Inside an ion source, a small cup at 460 V is carried and fed by two supports, each running to its own pin; we need 1,200 supports a year. With heights from the header's air face, the 2.38 mm pin stands 8.73 mm from the axis and ends at 14.4 mm, while the 10.2 mm cup has a shallow round groove, cut to a 1.2 mm circle centred 5.5 mm from the axis and 19.5° anticlockwise of the pin seen from above, running 3 mm up from its lower edge at 18.6 mm. The supports are joined to the cup first and lowered with it through a 16.8 mm opening, must stay 1 mm clear of a 7.5 mm button on the axis just below the cup, and each take 0.6 N along the axis in a knock, in vacuum and baked at 150 °C.

One bent wire can be both support and conductor, so each stay is formed from 1 mm 304L wire, which welds readily to a steel cup and pin.

The upright lies against the floor of the groove for its full 3 mm, which gives a long lap to weld. Its inner side is 4.9 mm from the axis, 1.15 mm clear of the button.

At 9.1 mm height the wire turns level and crosses the inner side of the pin. Two crossed round wires touch at a point, which concentrates the current of a resistance weld. Passing inside the pin also keeps the whole stay within 8.2 mm of the axis, so it goes through the opening's 8.4 mm radius; outside the pin it would not. The end runs 0.5 mm past the contact.

The bend has a 1.5 mm centre-line radius. In a knock the level leg sees 0.6 N x 3.7 mm / 0.098 mm³ = 23 MPa, against about 170 MPa yield.

CAD program (FreeCAD, mm):

```python
"""Anode stay; the anode is the cup. Z = 0 lies 14.2 mm below the header's air face, and Z points up to the cup."""

import FreeCAD as App
import Part
from FreeCAD import Vector
from math import asin, cos, degrees, radians, sin, sqrt

PIN_D = 2.38
PIN_CIRCLE = 17.45
PIN_STEP = 45
PIN_ANGLE = {n: -90 + (n - 0.5) * PIN_STEP for n in range(1, 9)}
ANODE_H = 9.6
RING_H = 2.6
RING_SEAT = 1.2
RING_PLAY = 0.1  # play left above the cup, for it to grow into when hot
STAY_WIRE = 1
STAY_LAP = 3
STAY_OVERHANG = 0.5
ANODE_STAY_R = 5.4
ANODE_STAY_ANGLE = 42
DISC_T = 2.3
NECK_H = 2.2
SPACER_H = 3
PLATE_T = 0.76
WASHER_T = 1.2
STAY_Z = 23.3
CARRIER_Z = 53.4
PLATE_Z = CARRIER_Z - WASHER_T - PLATE_T
HEX_Z = PLATE_Z - SPACER_H
DISC_Z = HEX_Z - DISC_T
RING_Z = DISC_Z - NECK_H - RING_PLAY - RING_H
ANODE_Z = RING_Z + RING_SEAT - ANODE_H
WIRE_BEND = 1.5


def polar(radius, angle, z=0):
    return Vector(radius * cos(radians(angle)), radius * sin(radians(angle)), z)


def pin_at(n, z=0):
    return polar(PIN_CIRCLE / 2, PIN_ANGLE[n], z)


def at_height(point, z):
    return Vector(point.x, point.y, z)


def stay_toe(knee, pin):
    """End of a level wire from the knee that crosses the inner side of the pin."""
    to_pin = pin_at(pin, knee.z) - knee
    turn = App.Rotation(Vector(0, 0, 1), -degrees(asin((PIN_D + STAY_WIRE) / 2 / to_pin.Length)))
    way = turn.multVec(to_pin)
    way.normalize()
    return knee + way * (to_pin.dot(way) + STAY_OVERHANG)


ANODE_KNEE = polar(ANODE_STAY_R, ANODE_STAY_ANGLE, STAY_Z)
ANODE_STAY = [stay_toe(ANODE_KNEE, 3), ANODE_KNEE, at_height(ANODE_KNEE, ANODE_Z + STAY_LAP)]


def bent_path(points, radius):
    """Wire through three points, with a round bend at the square corner."""
    toe, knee, top = points
    to_toe = toe - knee
    to_toe.normalize()
    to_top = top - knee
    to_top.normalize()
    start = knee + to_toe * radius
    middle = knee + (to_toe + to_top) * (radius * (1 - 1 / sqrt(2)))
    end = knee + to_top * radius
    return Part.Wire([
        Part.LineSegment(toe, start).toShape(),
        Part.Arc(start, middle, end).toShape(),
        Part.LineSegment(end, top).toShape(),
    ])


def round_wire(path, start, direction, d):
    profile = Part.Wire([Part.Circle(start, direction, d / 2).toShape()])
    return path.makePipeShell([profile], True, False)


points = ANODE_STAY
d = STAY_WIRE

path = bent_path(points, WIRE_BEND * d)

result = round_wire(path, points[0], points[1] - points[0], d)
Part.show(result)
```
